Under an upright vacuum pump hangs a clear plastic oil cup, and it needs something to carry it and shield it from knocks. The cup is 74 mm across and reaches 61 mm below the pump's base. Near the top it has a rim 84 mm across, whose lower face is 5 mm below the base. The cup must be held up there so that its lip meets the base and its seal stays squeezed, without load on its floor. The user has to read the oil level, normally about 15 mm below the base, from any side. The floor is 77 mm below the base, and the pump's legs stand outside a 159 mm circle. It comes off only for cleaning. Plan for 400 a year.

The cup should hang by its rim, so the guard is a pot with a step 5 mm down that lifts the rim, and a floor that stays 0.6 mm clear of the cup's. The plastic then carries the seal's squeeze, not the screws' full load.

I turn it from 6061 and anodise it. The wall is 2.7 mm around a 74.6 mm bore. At 65 mm deep it stays 12 mm off the ground. Six upright slots, 8 × 42 mm, are milled through the wall every 60°. They run from 11 to 53 mm below the base, so they show the full level and nearly the last of the oil, and leave ribs between them against knocks.

The flange is 108 mm across and 8 mm thick, with four M5 screws on a 96 mm circle, outside the cup's rim.

CAD program (OpenSCAD, mm):

```openscad
// Sump guard.

$fn = 192;
eps = 0.01;

M5_CLEAR = 5.5;
SEAL_W = 4;
GUARD_D = 80;
GUARD_H = 65;
WINDOW_W = 8;
WINDOW_L = 42;
WINDOW_Z = -32;
WINDOW_ANGLE = 7.5;
GUARD_FLANGE = 108;
GUARD_T = 8;
GUARD_PCD = 96;
CUP_D = 74;
CUP_H = 61;
CUP_LIP = 76;
CUP_RIM = 5;
CUP_PLAY = 0.6;

FOOT_R = 2;
NECK_R = 1;
CHAMFER = 0.5;

seat = CUP_LIP + 2 * SEAL_W + CUP_PLAY;
bore = CUP_D + CUP_PLAY;
floor_z = -CUP_H - CUP_PLAY;

function arc(center, r, from, to, steps = 16) =
    [for (i = [0 : steps])
        let (a = from + (to - from) * i / steps)
        center + r * [cos(a), sin(a)]];

// Places on a bolt circle.
module bolt_circle(pcd, count, start = 0) {
    for (k = [0 : count - 1])
        rotate([0, 0, start + k * 360 / count])
            translate([pcd / 2, 0, 0])
                children();
}

// A place whose z points outward and whose y points up.
module side(angle, radius, z) {
    rotate([0, 0, angle])
        translate([radius, 0, z])
            rotate([90, 0, 90])
                children();
}

// Upright slot, length measured overall.
module slot(length, width) {
    hull()
        for (s = [-1, 1])
            translate([0, s * (length - width) / 2])
                circle(d = width);
}

// Half section: radius, z.
module section() {
    polygon(concat(
        [[0, -GUARD_H]],
        arc([GUARD_D / 2 - FOOT_R, -GUARD_H + FOOT_R], FOOT_R, -90, 0),
        arc([GUARD_D / 2 + NECK_R, -GUARD_T - NECK_R], NECK_R, 180, 90),
        [
            [GUARD_FLANGE / 2 - CHAMFER, -GUARD_T],
            [GUARD_FLANGE / 2, -GUARD_T + CHAMFER],
            [GUARD_FLANGE / 2, -CHAMFER],
            [GUARD_FLANGE / 2 - CHAMFER, 0],
            [seat / 2, 0],
            [seat / 2, -CUP_RIM],
            [bore / 2 + CHAMFER, -CUP_RIM],
            [bore / 2, -CUP_RIM - CHAMFER],
            [bore / 2, floor_z],
            [0, floor_z]
        ]
    ));
}

module guard() {
    difference() {
        rotate_extrude() section();

        // Flange holes
        bolt_circle(GUARD_PCD, 4, 30)
            translate([0, 0, -GUARD_T - eps])
                cylinder(d = M5_CLEAR, h = GUARD_T + 2 * eps);

        // Windows
        for (k = [0 : 5])
            side(WINDOW_ANGLE + 60 * k, GUARD_D / 2, WINDOW_Z)
                translate([0, 0, -GUARD_D / 8])
                    linear_extrude(height = GUARD_D / 8 + eps)
                        slot(WINDOW_L, WINDOW_W);
    }
}

guard();
```
